- Carries about 16 kg of switchgear, wired on the bench, then passed through a 572 x 665 mm doorway.
- Datum: the plate's centre (x, y in mm).
- Cabinet: four painted pillars, 20 high, tapped M6, on 530 x 590.
- Servo drives: x −210, −140, −70, 0; y 180; M4 pair 176 apart vertically.
- Inverter: (150, 160); M4 pair 256 apart vertically.
- Resistor: (−105, 42); M4 pair 249 apart horizontally.
- Rail at y −115 and wire duct at y −20: three M4 each, 240 pitch. Short rail: (160, −235), M4 pair 156 apart.
- Circuit boards on press-in standoffs, 4.2 mm: 150 x 90 at (−170, −235); 90 x 70 at (−10, −235).
- The plate also earths the units. 20 a year.

Everything is fitted from the front, since nobody can reach behind the plate once it hangs in the cabinet. So the units screw into threads in the plate itself: twenty M4, in 4 mm of steel, which gives nearly six turns each. Sheet of 2 mm would give under three, and need nuts.

The plate is 560 x 620 mm. That leaves 6 mm at each side of the doorway, and puts the pillars' holes 15 mm from its edges. Those four holes are 7.5 mm, so M6 screws find the welded pillars even if they stand a little off. The pillars' 20 mm keeps screw tips clear of the cabinet's back.

It is laser-cut from galvanised DX51D, then drilled and tapped. The zinc stays bare: it resists rust and lets the units' metal feet touch earth, where paint would insulate them. The pillars are painted, though, so the fixing screws alone would be a chance link to earth. The plate therefore has an earth point of its own: a hole tapped M6, at (255, −180), kept for an earth wire with a toothed washer. That wire, 6 mm² like the mains lead's, runs from the earth terminals on the short rail, and is asked of the wiring's designer. Eight 4.2 mm holes take the boards' standoffs.

The part in FreeCAD (millimetres):

```python
"""Mounting plate."""

import FreeCAD as App
import Part
from FreeCAD import Vector

MOUNTING_PLATE = (560, 620, 4)
SERVO_DRIVE, SERVO_DRIVES = (55, 160, 170), [(-210 + 70 * k, 180) for k in range(4)]
INVERTER, INVERTER_AT = (140, 240, 180), (150, 160)
RESISTOR, RESISTOR_AT = (265, 60, 30), (-105, 42)
DUCT_Y, DIN_Y, DIN_L, TERMINALS_AT, TERMINALS_L = -20, -115, 540, (160, -235), 180
MOTION_BOARD, MOTION_BOARD_AT = (160, 100), (-170, -235)
RELAY_BOARD = (100, 80)
RELAY_BOARD_AT = (-10, -235)


def grid(wide, long):
    """The corners of a rectangle; two points if one side is 0."""
    return sorted({(i * wide / 2, j * long / 2) for i in (-1, 1) for j in (-1, 1)})


def row(count, pitch):
    return [(k - (count - 1) / 2) * pitch for k in range(count)]


def tab_holes(size):
    return grid(0, size[1] + 16)


def board_holes(size):
    return grid(size[0] - 10, size[1] - 10)


def din_holes(length):
    return [(x, 0) for x in row(2 + length // 500, min(240, length - 24))]


# Each table of holes is (diameter, points)
MOUNTING_HOLES = (7.5, grid(MOUNTING_PLATE[0] - 30, MOUNTING_PLATE[1] - 30))
DUCT_HOLES, RESISTOR_HOLES = din_holes(DIN_L), grid(RESISTOR[0] - 16, 0)
PANEL_UNITS = [*[(at, tab_holes(SERVO_DRIVE)) for at in SERVO_DRIVES], (INVERTER_AT, tab_holes(INVERTER)), (RESISTOR_AT, RESISTOR_HOLES),
               ((0, DIN_Y), din_holes(DIN_L)), (TERMINALS_AT, din_holes(TERMINALS_L)), ((0, DUCT_Y), DUCT_HOLES)]
PANEL_BOARDS = [(MOTION_BOARD_AT, board_holes(MOTION_BOARD)), (RELAY_BOARD_AT, board_holes(RELAY_BOARD))]
MOUNTING_TAPS = (4, [(u + x, v + y) for (u, v), points in PANEL_UNITS for x, y in points])
STANDOFF_HOLES = (4.2, [(u + x, v + y) for (u, v), points in PANEL_BOARDS for x, y in points])
EARTH_TAP = (6, [(255, -180)])  # kept for the earth wire


def bar(size, *holes):
    """Flat bar or plate that stands on z = 0."""
    plate = Part.makeBox(size[0], size[1], size[2], Vector(-size[0] / 2, -size[1] / 2, 0))
    drills = [Part.makeCylinder(d / 2, size[2] + 2, Vector(x, y, -1)) for d, points in holes for x, y in points]
    return plate.cut(drills)


result = bar(MOUNTING_PLATE, MOUNTING_HOLES, MOUNTING_TAPS, STANDOFF_HOLES, EARTH_TAP)
Part.show(result)
```
